Two identical hooks on one shaft lock a centrifuge's lid. Origin: shaft axis, mid-thickness; x right, y rearward, z up (mm).
- Shaft: 10 across, two flats 7 apart, facing front and rear.
- Lid striker: 3 thick, centred on y 0, with an eye 7 wide. Coming down, it pushes the hook forward; pressed shut, its bar's top is at z 31.8.
- Lid pull: 138 N upward per hook.
- Left hook: a solenoid's 4 mm pin at z −22 draws it 12° open, moving straight along y. The spring-loaded floor of the plunger's 3.6 wide fork, 4.8 behind the pin, pushes it home.
- Right hook: a release rod pushes rearward at x −8, z −44; a switch lever rests at x −24, y −19.5, z −36.
- Stop: 4 mm stud at y 22, z 6.
- Counterweight: M4 screw at y 19, z 28.
- Deck above z 47.5.
- 3,000 a year.

Nearly everything the hook meets lies in one plane, so it is a laser-cut plate with one bend for the rod and the switch. I use 3 mm S355, zinc plated, which fits the 3.6 mm fork.

The nose reaches 1.8 mm past the striker. Its underside is undercut by 5°, so a pull acts 32 sin 5° − 1.5 cos 5° = 1.3 mm off the axis and turns the hook further in. Above it a ramp, 34° from upright, lets the striker push the hook aside.

Round the pin the plate forms a cam of 4.8 mm radius, which touches the fork's floor at any angle. The pin's slot is 4.4 mm wide but 5.8 mm high, because the pin runs straight while the hook swings.

The paddle is 22 mm high for the rod, then narrows to an 8 mm finger for the switch. A heel at the rear rests on the stop and carries the counterweight.

The part in CadQuery (millimetres):

```python
"""Hook."""

from math import cos, radians, tan
import cadquery as cq

CLEAR = {3: 3.4, 4: 4.5, 5: 5.5, 6: 6.6}
HOOK_T = 3
SWING = 12
NOSE_R, NOSE_TIP, THROAT, PULL_R = 32, 3.3, 3, 22  # the tip passes the striker by 1.8, and clears it by 1.6
NOSE_RAKE = 5  # undercut: a pull on the lid draws the hook in; noses and shaft are greased
STRIKER_T = 3
PADDLE_Y, PADDLE_Z, PADDLE_H, PADDLE_W, FINGER_L, FINGER_H = -18, -52, 22, 16, 28, 8
WEIGHT_AT = (19, 28)
SHAFT_D = 10
SHAFT_FLAT = 3.5
CAM_AT, FORK_DEPTH = (0, -PULL_R / cos(radians(SWING))), 4.8  # the hook's cam slides between the plunger's pin, which pulls it, and the bottom of its fork, which the spring presses on it
HEEL_Z = 8

root, tip = [(y, NOSE_R + (STRIKER_T / 2 - y) * tan(radians(NOSE_RAKE))) for y in (-THROAT, NOSE_TIP)]
top = NOSE_R + 12
head = [(-THROAT, 20), root, tip, (NOSE_TIP, NOSE_R + 1), (-4, top), (-24, top), (-24, 10)]
tail = [(-11, -12), (-11, PADDLE_Z), (-5, PADDLE_Z), (4.3, -PULL_R - 2), (4.3, 8 - PULL_R), (9, -8)]
heel = [(12, HEEL_Z), (28, HEEL_Z), (28, 34), (13, 34), (10, 20)]  # rests on the stop, and carries the counterweight
blade = (
    cq.Workplane("YZ", origin=(-HOOK_T / 2, 0, 0))
    .polyline(head + tail + heel)
    .close()
    .extrude(HOOK_T)
    .edges("|X and (not <Z)")
    .fillet(0.6)
    .moveTo(*CAM_AT)
    .circle(FORK_DEPTH)
    .extrude(HOOK_T)
)

# paddle: the release rod pushes its face, and its finger works the hook switch
half, bend = HOOK_T / 2, 1.5 * HOOK_T  # the inside radius of the bend is HOOK_T
paddle = (
    cq.Workplane("XY", origin=(0, 0, PADDLE_Z))
    .moveTo(half, -10)
    .lineTo(half, PADDLE_Y + bend)
    .tangentArcPoint((-bend, PADDLE_Y - half), relative=False)
    .lineTo(-FINGER_L, PADDLE_Y - half)
    .lineTo(-FINGER_L, PADDLE_Y + half)
    .lineTo(-bend, PADDLE_Y + half)
    .tangentArcPoint((-half, PADDLE_Y + bend), relative=False)
    .lineTo(-half, -10)
    .close()
    .extrude(PADDLE_H)
)
below_finger = cq.Workplane("XY", origin=(-PADDLE_W - FINGER_L, PADDLE_Y, PADDLE_Z - FINGER_H)).box(
    FINGER_L, 2 * HOOK_T, PADDLE_H, centered=(False, True, False)
)

shaft_hole = (
    cq.Workplane("YZ")
    .circle(SHAFT_D / 2 + 0.1)
    .extrude(HOOK_T, both=True)
    .intersect(cq.Workplane("YZ").rect(2 * SHAFT_FLAT + 0.15, 2 * SHAFT_D).extrude(HOOK_T, both=True))
)
pin_slot = (  # for the plunger's pin
    cq.Workplane("YZ").center(0, -PULL_R - 0.3).slot2D(5.8, 4.4, 90).extrude(HOOK_T, both=True)
)
weight_hole = cq.Workplane("YZ").center(*WEIGHT_AT).circle(CLEAR[4] / 2).extrude(HOOK_T, both=True)

hook = blade.union(paddle).cut(below_finger).cut(shaft_hole).cut(pin_slot).cut(weight_hole)

result = hook
```
